Half a million toys a year each have one vibration motor, held under a plastic clamp. Something springy is needed between the two, so that moulding tolerances never leave the motor loose.

The motor's can is a cylinder 6 mm across. The clamp has a flat-roofed channel along it, 6 mm long and 4.4 mm wide at the roof. The roof lies 1.2 mm above the top of the can. The pad should press on the can with about 5 N; the motor itself pulls with 0.69 N at 140 Hz. It must stay in the clamp while that is turned over and put on, and keep its spring for the life of the toy, indoors.

A gap of 1.2 mm filled by a 1.5 mm strip gives a squeeze of 0.3 mm, a fifth of the thickness at the top of the can. That leaves room for moulding tolerances without losing contact. In EPDM of about Shore 40 A the force is estimated at 5 N, to be tested.

The pad is a plain rectangle, 5.6 x 4 mm, cut from self-adhesive strip on a steel-rule die. The adhesive keeps it in the clamp during assembly. It stays 0.2 mm inside the channel on every side, so it goes in without catching and has some room to spread. The corners are rounded by 0.5 mm.

The part in build123d (millimetres):

```python
"""Motor pad."""

from build123d import *

PAD_L = 5.6
PAD_W = 4
PAD_T = 1.5
PAD_R = 0.5

with BuildPart() as pad:
    with BuildSketch():
        RectangleRounded(PAD_L, PAD_W, PAD_R)
    extrude(amount=PAD_T)

result = pad.part
```
